This is the floor of a clamped steering servo: it closes the motor room, supports the control board and takes the case screws' heads. From the footprint's centre on the servo's floor, in mm, the body above begins at z = 6.6, measures 28.2 x 13.5 outside and opens 26.2 x 11.5 inside. Screw posts fill its corners to 3.35 from the outside faces, with 0.3 blends where they meet the walls. Its share of the lead slot is 3.5 wide and reaches z = 7.2.

The board, 12.6 x 11.0 with a 2.4 square notch in each -x corner, is centred at x = -6.6 with its lower face at z = 7.3; foam presses it down. The motor, 12 wide in x and 10 in y, stands at x = 6.3 and ends at z = 2.0. Its end boss is 4 across and reaches z = 1.3, and its tags stand at y = ±3.4. In a crash the motor may break loose downward.

Four screws with 1.4 shanks and heads 2.6 x 0.9 sit on 24.6 x 9.9, and no head may touch the pocket floor. A flat lead of three 1.1 cores leaves at the -x end, centred at z = 6.75, and must resist a tug. Make 200,000 a year.

The cover has to locate itself, carry the board and grip the lead without extra pieces, which suits a moulding in PBT-GF30 with everything drawn along one direction.

Six ribs rise 0.7 mm above the seam and stand 0.08 mm inside the body's walls. Four of them pass under the board's edges and hold it at its level. The ribs are 0.9 mm wide, so the four at the ends stop 0.15 mm short of the 0.3 mm blends at the body's screw posts. If they were 0.4 mm wider toward the posts, they would stand 0.05 mm from them, and their sharp outer corners would overlap the blends by 0.04 mm. Rounding those corners would clear the blends, but leave a slit 0.04 mm wide between the ribs and this cover's own posts, too thin for the mould's steel.

The floor is 1.0 mm thick. Two saddles stand on it, 0.15 mm short of the motor, so they touch it only if its fixing lets go. They lie 4.0 mm either side of the motor's axis, clear of its boss and tags.

Corner recesses 1.1 mm deep hide the 0.9 mm screw heads, with pads inside that keep 0.8 mm of plastic above them. The two pads at the +x end reach under the motor's rim, 0.10 mm below it, so a loose motor meets them before the saddles. This cover's share of the lead slot completes a height of 0.9 mm, which squeezes the 1.1 mm cores as the screws close the case.

The model, in CadQuery:

```python
"""Bottom cover."""

import math
import cadquery as cq

CASE_L, CASE_W, CASE_R = 28.2, 13.5, 0.75
SEAM_STEP = 0.05  # this cover stands back from the mouth of the body above
WALL = 1.0
DRAFT = 0.5
LEAD_IN = 0.2
ROOM_BLEND, FLOOR_BLEND = 0.3, 0.25  # inside corners
Z_LOWER_SEAM = 6.6
RECESS, RECESS_DEPTH, RECESS_R = 3.2, 1.1, 1.4
FOOT_R, FOOT_CORNER_R = 0.25, 0.4
BOTTOM_WALL, RECESS_ROOF = 1.2, 0.8
LUG_H, LUG_T, LUG_W, SIDE_LUG_X, END_LUG_Y = 0.7, 0.9, 0.9, -2.6, 2.5  # the end ribs stop short of the blends at the body's posts
SADDLE_L, SADDLE_DX = 3.0, 4.0
SCREW_INSET = 1.8
SCREW_CLEAR_D = 1.6
LOWER_POST_R = 1.55
STAGE_1_CENTRES = 6.2
STAGE_4_CENTRES = 7.2
X_OUTPUT = -7.1
X_MIDDLE = X_OUTPUT + STAGE_4_CENTRES
X_MOTOR = X_MIDDLE + STAGE_1_CENTRES
Z_DECK, DECK_T = 17.9, 0.9
LIP_PLAY = 0.08
RIB_T = 1.1
FACE_GAP = 0.15
MOTOR_L = 15
CORE_D = 1.1
NOTCH_W, NOTCH_H = 3.5, 0.9  # it pinches the cores, as strain relief
Z_UNDER_DECK = Z_DECK - DECK_T
Z_MOTOR_END = Z_UNDER_DECK - MOTOR_L
Z_BOARD = Z_LOWER_SEAM + LUG_H
Z_LEAD = Z_BOARD - CORE_D / 2
SCREW_DX, SCREW_DY = CASE_L - 2 * SCREW_INSET, CASE_W - 2 * SCREW_INSET


def lean(height):
    return height * math.tan(math.radians(DRAFT))


def loft_plans(*sections):
    """A straight-sided loft through (z, plan) sections."""
    plans = [plan.moved(cq.Location((0, 0, z))) for z, plan in sections]
    return cq.Workplane("XY").placeSketch(*plans).loft(ruled=True)


def case_plan(inset):
    """The case's outline, drawn in from the mouth of the body above."""
    return cq.Sketch().rect(CASE_L - 2 * inset, CASE_W - 2 * inset).vertices().fillet(CASE_R - inset).reset()


def corner_cut_plan(inset, corner, corner_r, blend):
    """The case's rectangle drawn in by inset, less a rounded square in each corner."""
    square = cq.Sketch().rect(2 * corner, 2 * corner).vertices().fillet(corner_r).reset()

    def on_wall(v):
        p = v.Center()
        return abs(p.x) > CASE_L / 2 - inset - 1e-3 or abs(p.y) > CASE_W / 2 - inset - 1e-3

    return (
        cq.Sketch()
        .rect(CASE_L - 2 * inset, CASE_W - 2 * inset)
        .rarray(CASE_L, CASE_W, 2, 2)
        .each(lambda loc: square.moved(loc), mode="s")
        .reset()
        .vertices()
        .filter(on_wall)
        .fillet(blend)
        .reset()
    )


def room_plan(wall, post_r, blend=ROOM_BLEND):
    """The room inside the walls, with a screw post in each corner."""
    return corner_cut_plan(wall, SCREW_INSET + post_r, post_r, blend)


def room(wall, post_r, z_mouth, z_end):
    """The drafted room of a case moulding, from its mouth inward."""
    inset = lean(abs(z_end - z_mouth))
    return loft_plans((z_mouth, room_plan(wall, post_r)), (z_end, room_plan(wall + inset, post_r + inset)))


def screw_pins(z_mouth, z_waist):
    """The four tapered clearance holes, from their mouths down to where they are narrowest."""
    depth = z_mouth - z_waist
    pin = cq.Solid.makeCone(SCREW_CLEAR_D / 2, SCREW_CLEAR_D / 2 + lean(depth), depth)
    return (
        cq.Workplane("XY", origin=(0, 0, z_waist))
        .rarray(SCREW_DX, SCREW_DY, 2, 2)
        .eachpoint(lambda loc: pin.moved(loc), useLocalCoordinates=True)
    )


def lead_notch():
    """The slot across the lower seam in which the flat lead is gripped."""
    return cq.Workplane("XY", origin=(-CASE_L / 2, 0, Z_LEAD)).box(4 * WALL, NOTCH_W, NOTCH_H)


def lug():
    """A rib of the bottom cover; its back, at x = 0, faces the wall of the body above."""
    grow = lean(Z_BOARD - WALL)
    return (
        cq.Workplane("XY", origin=(-LUG_T / 2, 0, WALL))
        .rect(LUG_T + 2 * grow, LUG_W + 2 * grow)
        .workplane(offset=Z_BOARD - WALL)
        .rect(LUG_T, LUG_W)
        .loft(ruled=True)
        .faces(">Z")
        .edges(">X")
        .chamfer(LEAD_IN)
    )


foot_inset = SEAM_STEP + lean(Z_LOWER_SEAM - RECESS_DEPTH)
cover = loft_plans((RECESS_DEPTH, case_plan(foot_inset)), (Z_LOWER_SEAM, case_plan(SEAM_STEP)))

# Foot, with corner recesses for the screw heads
inset = 2 * lean(RECESS_DEPTH)
foot = loft_plans(
    (0, corner_cut_plan(foot_inset + inset, RECESS + inset, RECESS_R, FOOT_CORNER_R)),
    (RECESS_DEPTH, corner_cut_plan(foot_inset, RECESS, RECESS_R, FOOT_CORNER_R)),
)
cover = cover.union(foot).faces("<Z").edges().fillet(FOOT_R)

# Room, with a pad over each recess
z_pad = RECESS_DEPTH + RECESS_ROOF
cover = cover.cut(room(SEAM_STEP + BOTTOM_WALL, LOWER_POST_R, Z_LOWER_SEAM, z_pad))
sections = []
for z in (WALL, z_pad):
    inset = lean(Z_LOWER_SEAM - z)
    plan = corner_cut_plan(SEAM_STEP + BOTTOM_WALL + inset, RECESS + WALL + inset, RECESS_R + WALL, ROOM_BLEND)
    sections.append((z, plan))
cover = cover.cut(loft_plans(*sections))
cover = cover.faces(cq.selectors.NearestToPointSelector((0, 0, WALL))).edges().fillet(FLOOR_BLEND)

# Six ribs, whose heads locate the cover in the body above; four of them carry the board
x_lug, y_lug = CASE_L / 2 - WALL - LIP_PLAY, CASE_W / 2 - WALL - LIP_PLAY
places = [(SIDE_LUG_X, side * y_lug, side * 90) for side in (-1, 1)]
places += [(end * x_lug, side * END_LUG_Y, 90 - end * 90) for end in (-1, 1) for side in (-1, 1)]
for x, y, angle in places:
    cover = cover.union(lug().rotate((0, 0, 0), (0, 0, 1), angle).translate((x, y, 0)))

# Saddles that catch the motor in a crash
saddles = (
    cq.Workplane("XY", origin=(X_MOTOR, 0, WALL))
    .pushPoints([(-SADDLE_DX, 0), (SADDLE_DX, 0)])
    .box(RIB_T, SADDLE_L, Z_MOTOR_END - FACE_GAP - WALL, centered=(True, True, False))
)
cover = cover.union(saddles)

# Notch that grips the lead; screw holes
cover = cover.cut(lead_notch())
cover = cover.cut(screw_pins(Z_LOWER_SEAM, RECESS_DEPTH))

result = cover
```
